A kiosk's payment door has a flat 1.5 mm steel skin, 213 wide and 1,820 high, with corners of 90 mm radius on the lock side. At its top and bottom the hinge edge runs out into a tip 25 mm further, to follow the main door's round corners; the wall stops short of these tips, in line with the straight hinge edge. It needs a side wall round its top, lock side and bottom, flush with the skin's outline. Measured from the skin's back face, the wall must reach a plane at 50.5 mm, where its edge on the lock side presses on a soft foam gasket. A steel rib 23 mm in from the hinge edge closes that side, and two flat covers are welded inside the wall's ends, flush with its rear edge, and meet the gasket there. The door is slammed and leaned on in public places. We make 300 a year and have a tumbler for small pieces only.

One strip does the whole wall. It is 1.5 mm DC01, the same as the skin, so it welds without burning through and takes the same powder coat. Pieced corners would add four welds to grind on a visible face.

The blank is laser cut about 2.17 m long and 50.5 mm wide, and two quarter turns are rolled into it. Their inside radius is 88.5 mm, so the outside follows the skin's 90. The hinge side stays open, since the rib closes it.

At 50.5 mm deep the strip stiffens the skin's edge, and its rear edge is the line that meets the gasket on the lock side. That edge and the two ends are broken by 0.3 mm, to spare the foam and hold the powder. The strip is too long to tumble, so this is done by hand.

The model, in FreeCAD:

```python
"""Payment rim, placed as in the kiosk: x from the kiosk's left side, y back from the main door's face, z up from the floor.
The skin's back face is at y = 31.5, and its straight hinge edge at x = 747."""

import math
import FreeCAD as App
import Part
from FreeCAD import Vector

WIDTH = 960
SKIN = 1.5
EDGE_BREAK = 0.3
DOOR_R = 90
DOOR_BACK = 82
PAY_X = (747, WIDTH)
PAY_Z = (105, 1925)
PAY_Y = 30


def run(corners, radii):
    """Lines through the corners, each corner rounded by its radius."""
    # The corners are square and the run is closed
    ends = []
    for k, (p, r) in enumerate(zip(corners, radii)):
        a = (corners[k - 1] - p).normalize()
        b = (corners[(k + 1) % len(corners)] - p).normalize()
        ends.append((p + a * r, p + (a + b) * (r * (1 - math.sqrt(0.5))), p + b * r))
    edges = []
    for k, (start, middle, end) in enumerate(ends):
        if radii[k]:
            edges.append(Part.Arc(start, middle, end).toShape())
        edges.append(Part.LineSegment(end, ends[(k + 1) % len(ends)][0]).toShape())
    return Part.Wire(edges)


dressed = True

(x0, x1), (z0, z1), r = PAY_X, PAY_Z, DOOR_R - SKIN
y0 = PAY_Y + SKIN
section = run(
    [
        Vector(x0, y0, z0),
        Vector(x1, y0, z0),
        Vector(x1, y0, z1),
        Vector(x0, y0, z1),
        Vector(x0, y0, z1 - SKIN),
        Vector(x1 - SKIN, y0, z1 - SKIN),
        Vector(x1 - SKIN, y0, z0 + SKIN),
        Vector(x0, y0, z0 + SKIN),
    ],
    [0, DOOR_R, DOOR_R, 0, 0, r, r, 0],
)
rim = Part.Face(section).extrude(Vector(0, DOOR_BACK - y0, 0))
if dressed:
    free = [
        e for e in rim.Edges
        if e.Length > 2 * SKIN
        and (abs(e.CenterOfMass.y - DOOR_BACK) < 1e-4 or abs(e.CenterOfMass.x - x0) < 1e-4)
    ]
    rim = rim.makeChamfer(EDGE_BREAK, free)

result = rim
Part.show(result)
```
